Inside a rover's frame, two suspension link balls sit side by side on one M4 screw, and this part fills the gap between the outer ball and the near side plate. The ball's end face is 7.5 mm in diameter and lies 19 mm from the plate's inner face. The long screw arrives through the balls and reaches 10 mm beyond that end face; a short M4 screw comes through the plate and reaches 7 mm inward. Both are tightened from outside the frame and must hold here. The links load the plate end with about 100 N across the screw. Four a year will do.

Two screws meet head-on and neither can have an ordinary nut, so the spacer itself becomes the nut: a round bar with one M4 thread right through. The screws use 10 and 7 mm of its 19 mm length, which leaves 2 mm between their tips, and each can be tightened from outside the frame.

The 100 N at the plate bends the bar with 1.9 N m at the ball. At 9 mm diameter, less the thread, the section modulus is 69 mm³ and the stress 28 MPa. The diameter also covers the ball's 7.5 mm end face completely.

The short screw has the least engagement, 7 mm or one and three quarter diameters. An M4 thread holds well at that in 6061-T6, so no steel insert is needed at either end.

It is turned from bar, drilled and tapped in one pass, and chamfered by 0.3 mm at both ends. Either end can face the plate.

The part in build123d (millimetres):

```python
"""Pivot nut."""

from build123d import *

PITCH = {2.5: 0.45, 3: 0.5, 4: 0.7}
LEAD_IN = 0.3
LINK_END = (10, 5.2, 7.5, 14, 14, 3.6, 7, 16, 4, 8)  # tilts 37 degrees
FRAME_W = 66
PIVOT_D = 9
UP = (Align.CENTER, Align.CENTER, Align.MIN)
DOWN = (Align.CENTER, Align.CENTER, Align.MAX)


def step(d, z0, z1, mode=Mode.ADD):
    """A diameter between two heights."""
    with Locations((0, 0, min(z0, z1))):
        Cylinder(d / 2, abs(z1 - z0), align=UP, mode=mode)


def hole(d, depth, lead=LEAD_IN):
    """A hole down from each location, with a lead-in chamfer."""
    Cylinder(d / 2, depth, align=DOWN, mode=Mode.SUBTRACT)
    if lead:
        Cone(d / 2, d / 2 + lead, lead, align=DOWN, mode=Mode.SUBTRACT)


def tapped(d, depth, blind=True):
    """A tapped hole down from each location; under a blind one the core drill goes two pitches on."""
    hole(d, depth, 0.2)
    if blind:
        Cylinder((d - PITCH[d]) / 2, depth + 2 * PITCH[d], align=DOWN, mode=Mode.SUBTRACT)


d = PIVOT_D
length = FRAME_W / 2 - LINK_END[3]
thread = 4
depth = None

with BuildPart() as rod:
    step(d, 0, length)
    chamfer(rod.edges().filter_by(GeomType.CIRCLE), LEAD_IN)
    with Locations((0, 0, length), Rot(180, 0, 0)):
        tapped(thread, depth or length, blind=bool(depth))

result = rod.part
```
